This is the base plate of a floor-cleaning robot that weighs 211 kg with full tanks; 3,000 are needed a year. Positions are (x, y) in mm from a point on the centreline, y to the rear. Two 170 mm wheels, 50 wide, stand at (±244, 66), their axles 43 below the plate; their axle blocks take M8 bolts on 24 × 42 round (±187, 66). A swivel castor at (0, -335) and fixed castors at (±170, 166) take M8 on 60 × 80. The frame's feet take M8 at x ±229, y -195, -80 and 178. Brush motors, 96 across, rise and sink through the plate at (±116, -160), with water nozzles at x ±175. A 71 mm wide squeegee arm swings up on the centreline behind y 120. Trays, covers and brackets use M4 to M8 screws; leads, an exhaust and a hose pass through. The swivel castor carries up to 1,000 N and touches the floor as far forward as y -373. The underside gets wet.

Nearly everything on the robot bolts to this plate, so I want threads in it, not nuts under it. At 12 mm, S235 gives an M8 one and a half diameters of thread. The plate is flat, so laser cutting makes the outline, the openings and the 6.8 mm holes for M8 in one pass. The holes for M4 to M6, 3.3 to 5 mm, are less than half as wide as the plate is thick, too small to laser cleanly, so they are drilled. The threads are tapped afterwards. As the underside gets wet, the plate is then painted, with its threads plugged.

One opening of 384 × 120 lets both brush motors and their nozzles through. It leaves a strip about 100 wide on each side at its rear edge. There the castor's 1,000 N at 273 mm bends the plate at 1,000 × 273 / 4,850 = 56 MPa, even without help from the frame.

Notches from x 213 outward clear each tyre by 6 mm at its side and about 10 mm in front and behind, at the plate's height. A slot 78 wide and 120 long, open to the rear, leaves the arm 3.5 mm on each side. Larger round holes take grommets for leads and the exhaust, and one lets the hose through.

CAD program (CadQuery, mm):

```python
"""Chassis."""

import math
import cadquery as cq

SIDES = (1, -1)  # left, right
UP = (0, 0, 1)
DOWN = (0, 0, -1)
COVER_WALL = 3
BUMPER_SCREWS = [(86, -317), (182, -282)]
SKIRT_STUDS, FENDER_WELLS = [(253, -158), (282, -55)], [(253, 169), (160, 238)]  # each side skirt pulls off two studs sideways, for changing a brush
EYE_AT = (133, -372, 127)
EYE_TURN = 24
EYE_TILT = 44
EYE = (90, 25, 25)
EYE_BRACKET_T = 2
HOOP = [(292, -224), (281, -251, 200), (175, -429, 290)]
HOOP_BAR = (30, 8)
HOOP_ALONG = 300
HOOP_BOLTS = (72, 100)
SIDE_ARM_AT, SIDE_ARM_TURN = (329, -57), 3  # besides the bumper bar's two arms, one more on each side backs the side skirt
CHASSIS_Z = 128
CHASSIS_T = 12
ARCH_X, ARCH_FRONT, ARCH_REAR = 213, -17, 149  # chassis and walls' feet leave this room for each wheel
ARM_SLOT_X = 39  # the squeegee's arm rises into this slot when the robot tips back onto its tail castors
CHASSIS = [(54, -384, 8), (62, -364, 8), (192, -304, 40), (255, -222, 60), (296, -100, 30), (296, ARCH_FRONT, 6), (ARCH_X, ARCH_FRONT, 6), (ARCH_X, ARCH_REAR, 6), (270, ARCH_REAR, 6), (266, 186, 20), (174, 254, 15), (140, 254, 10), (126, 240, 10), (ARM_SLOT_X, 240, 8), (ARM_SLOT_X, 120, 8)]
DECK_HATCH, WHEEL_GLAND, NOSE_GLAND = (384, 120), (-55, 75), (60, -242)
FOOT_BOLTS = [(229, -195), (229, -80), (229, 178)]
GLAND_D = 40
LID_GLAND_D = 20
AXLE_Y = 66
AXLE_X = 187
AXLE_BOLTS = (24, 42)
CASTOR_Y = -335
CASTOR_BOLTS = (60, 80)
TAIL_AT = (170, 166)
RELEASE_AT = (80, 180)
RELEASE_SCREWS = [(20, -34)]
BRUSH_Y = -160
DECK_LIFT = 30
FORK_W = 60
LINK_L = 100
TOWER_Y = -126
LINK_ANGLE = math.degrees(math.asin(DECK_LIFT / 2 / LINK_L))
POST_Y = TOWER_Y + LINK_L * math.cos(math.radians(LINK_ANGLE))
CHEEK_SCREWS = (47, 30)
HANGER_BOLTS = (46, 94)
SPILL_DRAIN = (0, 0)
SPILL_HOSE_D = 20
VACUUM_AT = (-132, 100)
VACUUM_TURN, HORN, EXHAUST_BEND = 152, (-40, 36, 80), 26  # it blows to the rear, and down through the chassis; its outlet's z, diameter and reach
BAFFLE_EAR = (32, -32)
BATTERY_W = 140
BATTERY_X = 132
BATTERY_SPANS = [(-102, 202), (-94, 26)]  # their fronts and rears; each slides out to the rear, with the rear cover and its fender off, the extension after the exhaust filter and the vacuum motor
STRAP_X = (86, -BATTERY_X)
STRAP_W = 40
STRAP_FOOT = 36


def sin(a):
    return math.sin(math.radians(a))


def cos(a):
    return math.cos(math.radians(a))


def tan(a):
    return math.tan(math.radians(a))


def both(places):
    """Each place on the left, then its twin on the right."""
    return [(s * p[0], *p[1:]) for p in places for s in SIDES]


def whole(half):
    """A symmetric outline from its +x half, which runs upward."""
    return [*half, *[(-p[0], *p[1:]) for p in reversed(half)]]


def corners(points):
    """Each corner (x, y, radius) of a closed outline as place, way in, way out and radius."""
    spots = [cq.Vector(*p[:2]) for p in points]
    for k, (p, here) in enumerate(zip(points, spots)):
        yield here, (here - spots[k - 1]).normalized(), (spots[(k + 1) % len(spots)] - here).normalized(), sum(p[2:])


def strokes(points):
    """The lines and corner arcs of an outline, in order."""
    turns, edges = [], []
    for here, a, b, r in corners(points):
        half = math.degrees(a.getAngle(b)) / 2
        turns.append((here - a * (r * tan(half)), here + (b - a).normalized() * (r / cos(half) - r) if r else None, here + b * (r * tan(half))))
    for (start, crown, end), (ahead, _, _) in zip(turns, turns[1:] + turns[:1]):
        if crown is not None:
            edges.append(cq.Edge.makeThreePointArc(start, crown, end))
        edges.append(cq.Edge.makeLine(end, ahead))
    return edges


def outline(points):
    return cq.Wire.assembleEdges(strokes(points))


def grid(dx, dy, at=(0, 0)):
    return [(at[0] + i * dx / 2, at[1] + j * dy / 2) for i in SIDES for j in SIDES]


def eye_plane(side):
    """The floor of a camera's recess in the bumper."""
    x, y, z = EYE_AT
    return cq.Plane((side * x, y, z), (cos(EYE_TURN), side * sin(EYE_TURN), 0), (side * sin(EYE_TURN) * cos(EYE_TILT), -cos(EYE_TURN) * cos(EYE_TILT), sin(EYE_TILT)))


def eye_bracket_plane(side):
    """Under the chassis, where a camera's bracket starts to bend: y runs out to the camera."""
    eye = eye_plane(side)
    back = eye.toWorldCoords((0, 0, -COVER_WALL - 0.5 - EYE[2] - EYE_BRACKET_T))
    corner = back + eye.yDir * ((CHASSIS_Z - EYE_BRACKET_T - back.z) / eye.yDir.z)
    plane = cq.Plane(corner, eye.xDir, DOWN)
    return cq.Plane(plane.toWorldCoords((0, -EYE_BRACKET_T * tan(45 - EYE_TILT / 2), 0)), plane.xDir, DOWN)


EYE_BRACKET_SCREWS = both([(18, -18)])


def hoop_line():
    """The bumper bar's centre line, from its left end to its right."""
    return cq.Wire.assembleEdges(strokes(whole(HOOP))[:-1])


def hoop_seat(along, width, z):
    """The plane of what is so wide and meets the bar's inner face, so far left of its middle: y runs inboard, z down."""
    line = hoop_line()
    a, b = (line.positionAt(u) + line.tangentAt(u).cross(cq.Vector(*UP)) * (HOOP_BAR[1] / 2) for u in [0.5 - (along + k * width / 2) / line.Length() for k in SIDES])
    return cq.Plane((a + b) * 0.5 + cq.Vector(0, 0, z), b - a, DOWN)


def hoop_arms():
    x, y = SIDE_ARM_AT
    return [hoop_seat(s * HOOP_ALONG, FORK_W, CHASSIS_Z) for s in SIDES] + [cq.Plane((s * x, y, CHASSIS_Z), (-sin(SIDE_ARM_TURN), -s * cos(SIDE_ARM_TURN), 0), DOWN) for s in SIDES]


def tray_screws(k):
    """Of the battery (0) or its extension (1)."""
    front, rear = BATTERY_SPANS[k]
    return [(SIDES[k] * (BATTERY_X - BATTERY_W / 2 - 14), y) for y in (front + 12, rear - 12)]


STRAP_HOLES = both([(STRAP_W / 2 - 11, STRAP_FOOT - 12)])


def strap_screws(k):
    """A driver comes straight down on them: the battery's stand behind the shelf, the extension's go in before the frame."""
    return [(STRAP_X[k] + x, BATTERY_SPANS[k][1] + y) for x, y in STRAP_HOLES]


def release_screws():
    return [(RELEASE_AT[0] + x, RELEASE_AT[1] + y) for x, y in both(RELEASE_SCREWS)]


EXHAUST_REACH = HORN[2] + 2 + EXHAUST_BEND
EXHAUST_AT = (VACUUM_AT[0] + EXHAUST_REACH * sin(VACUUM_TURN), VACUUM_AT[1] - EXHAUST_REACH * cos(VACUUM_TURN))


def baffle_posts(at=EXHAUST_AT):
    return [(at[0] + s * BAFFLE_EAR[0], at[1] + s * BAFFLE_EAR[1]) for s in SIDES]


def axle_bolts():
    return both(grid(*AXLE_BOLTS, (AXLE_X, AXLE_Y)))


def tail_bolts():
    return both(grid(*CASTOR_BOLTS, TAIL_AT))


def cheek_screws(y):
    return grid(2 * CHEEK_SCREWS[0], CHEEK_SCREWS[1], (0, y))


eyes = [eye_bracket_plane(s).toWorldCoords(p).toTuple()[:2] for s in SIDES for p in EYE_BRACKET_SCREWS]
arms = [seat.toWorldCoords((0, y)).toTuple()[:2] for seat in hoop_arms() for y in HOOP_BOLTS]
tapped = {
    8: both(FOOT_BOLTS) + axle_bolts() + tail_bolts() + grid(*CASTOR_BOLTS, (0, CASTOR_Y)) + cheek_screws(POST_Y) + [(0, y) for y in HANGER_BOLTS] + arms,
    6: [at for k in (0, 1) for at in tray_screws(k) + strap_screws(k)],
    5: both(BUMPER_SCREWS + SKIRT_STUDS + FENDER_WELLS) + release_screws(),
    4: eyes + baffle_posts(),
}
plain = {GLAND_D: [WHEEL_GLAND, EXHAUST_AT], LID_GLAND_D: both([NOSE_GLAND]), SPILL_HOSE_D + 6: [SPILL_DRAIN]}

hatch = cq.Workplane("XY", origin=(0, BRUSH_Y, 0)).rect(*DECK_HATCH).extrude(CHASSIS_T).edges("|Z").fillet(15)
part = cq.Workplane("XY").add(outline(whole(CHASSIS))).toPending().extrude(CHASSIS_T).cut(hatch)
for d, places in (tapped | plain).items():
    part = part.cut(cq.Workplane("XY").pushPoints(places).circle(d / 2).extrude(CHASSIS_T))

result = part
```
